We need the lower lid of a small servo. It closes the electronics room against dust and passes the clamping force of the case screws. Datum is the table under the servo, at the footprint's centre, in mm.

The case above meets it at z 7 with a 28.2 x 13 outline. That case has two grooves, 20.1 x 0.6 and 0.75 deep, at y ±5.7. Four 1.4 screws at (±12.6, ±5) have heads 2.9 across and 1.5 high, standing on z 0.

A 25.4 x 10.4 board lies with its underside at z 2.1, notched 3.7 round the screws. The shells must not pinch it; a 0.9 foam pad under it should be squeezed by a third. Two struts of the case run down the side walls at x -9.2 to z 2.9.

A soft lead sleeve, neck 5 wide and 2.4 thick, crosses the -x wall centred on z 7. Squeeze it 0.22 a side. Make 50,000 a year.

The foam sets the floor: 0.9 mm squeezed by a third is 0.6 mm, so the floor's top lies at z 1.5. With 1 mm of thickness its underside is at z 0.5, and the servo stands on its screw heads.

It is an injection-moulded tray in PA6-GF30, with 1.05 mm walls and 0.6° draft. Posts 3.1 mm across carry the clamping force from the heads to the case.

The corner notches for the heads also end at z 1.5, level with the floor's top. Without more material each post would hang on a sliver at the notch's edge. A ledge round each post adds 0.45 mm there, and still stays 0.15 mm below the board.

Two tongues, 20 mm long and 0.5 mm thick, enter the grooves with 0.05 mm of play a side. The lead opening is 1.96 mm high, half of it in this piece. The gate enters through a small stub on the +x wall.

CAD program (CadQuery, mm):

```python
"""Bottom cover."""

import math

import cadquery as cq

CASE_L, CASE_W, CORNER_R = 28.2, 13, 1  # at the lower seam
CASE_Z = 0.5
LOW_SEAM = 7
DRAFT = 0.6
WALL, FLOOR = 1.05, 1
TONGUE_L = 20
TONGUE_T = 0.5
TONGUE_H = 0.6
SEAM_BREAK = 0.1
TONGUE_LEAD = 0.2
INSIDE_R = 0.3
SCREW_X, SCREW_Y = 12.6, 5
SCREW_HEAD_H = 1.5
SCREW_HOLE = 1.6
POST_D = 3.1
NOTCH_D = 3.1
POST_TAPER = 0.12
RIB_T = 0.8
LUG_Y = -2.4
LUG_OUT = 0.5
STUB_W, STUB_H = 1.6, 0.5
BOARD_Z = 2.1
LEDGE_GAP = 0.15
LEAD_Z = LOW_SEAM
SLEEVE_T = 2.4
SLEEVE_NECK_W = 5
SLEEVE_SQUEEZE = 0.22
CORNERS = [(sx * SCREW_X, sy * SCREW_Y) for sx in (-1, 1) for sy in (-1, 1)]


def level(z):
    return cq.Workplane("XY", origin=(0, 0, z))


def rounded(length, width, radius):
    return cq.Sketch().rect(length, width).vertices().fillet(radius)


def tongues(width, play=0):
    """The two ridges that align a seam, on the inner half of the long walls; with play, their grooves."""
    return (
        cq.Sketch()
        .rarray(1, width - 2 * WALL + TONGUE_T, 1, 2)
        .rect(TONGUE_L + 2 * play, TONGUE_T + 2 * play)
    )


def sleeve_notch():
    """The opening for the sleeve's neck, half in the bottom cover and half in the middle case."""
    return (
        cq.Workplane("YZ", origin=(-CASE_L / 2 - WALL, 0, LEAD_Z))
        .placeSketch(rounded(SLEEVE_NECK_W, SLEEVE_T - 2 * SLEEVE_SQUEEZE, 0.5))
    )


floor_z = CASE_Z + FLOOR
room_h = LOW_SEAM - floor_z
room_l, room_w = CASE_L - 2 * WALL, CASE_W - 2 * WALL
room_draft = room_h * math.tan(math.radians(DRAFT))
room = (
    level(floor_z)
    .rect(room_l - 2 * room_draft, room_w - 2 * room_draft)
    .workplane(offset=room_h)
    .rect(room_l, room_w)
    .loft()
    .edges("<Z")
    .fillet(INSIDE_R)
)
# Screw posts; their feet are the ledges under the board's corners
post = cq.Solid.makeCone(POST_D / 2 + POST_TAPER / 2, POST_D / 2, room_h)
posts = level(floor_z).pushPoints(CORNERS).eachpoint(lambda loc: post.moved(loc))
ledges = (
    level(floor_z)
    .pushPoints(CORNERS)
    .circle(NOTCH_D / 2 + RIB_T)
    .extrude(BOARD_Z - LEDGE_GAP - floor_z)
)
room = room.cut(posts).cut(ledges)

case_h = LOW_SEAM - CASE_Z
case_draft = case_h * math.tan(math.radians(DRAFT))
cover = (
    level(CASE_Z)
    .placeSketch(
        rounded(CASE_L - 2 * case_draft, CASE_W - 2 * case_draft, CORNER_R - case_draft),
        rounded(CASE_L, CASE_W, CORNER_R).moved(cq.Location(cq.Vector(0, 0, case_h))),
    )
    .loft()
    .edges("<Z")
    .fillet(0.4)
    .edges(">Z")
    .chamfer(SEAM_BREAK)
)
# Stub of the gate, on the +x wall just below the seam
stub_l = LUG_OUT + WALL / 2
stub = (
    cq.Workplane("XY")
    .box(stub_l, STUB_W, STUB_H)
    .edges("|X")
    .edges("<Z")
    .fillet(0.3)
    .translate((CASE_L / 2 + LUG_OUT - stub_l / 2, LUG_Y, LOW_SEAM - SEAM_BREAK - STUB_H / 2))
)
ridges = (
    level(LOW_SEAM)
    .placeSketch(tongues(CASE_W))
    .extrude(TONGUE_H)
    .edges("|X")
    .edges(">Z")
    .edges("<Y or >Y")
    .chamfer(TONGUE_LEAD)
)
cover = cover.union(stub).cut(room).union(ridges)
# Corner notches for the screw heads
notches = (
    cq.Workplane("XY")
    .rarray(2 * SCREW_X + NOTCH_D, 2 * SCREW_Y + NOTCH_D, 2, 2)
    .rect(2 * NOTCH_D, 2 * NOTCH_D)
    .extrude(SCREW_HEAD_H)
    .edges("|Z")
    .fillet(NOTCH_D / 2)
)
screw_holes = cq.Workplane("XY").pushPoints(CORNERS).circle(SCREW_HOLE / 2).extrude(LOW_SEAM)
cover = cover.cut(notches).cut(screw_holes).cut(sleeve_notch().extrude(3 * WALL))

result = cover
```
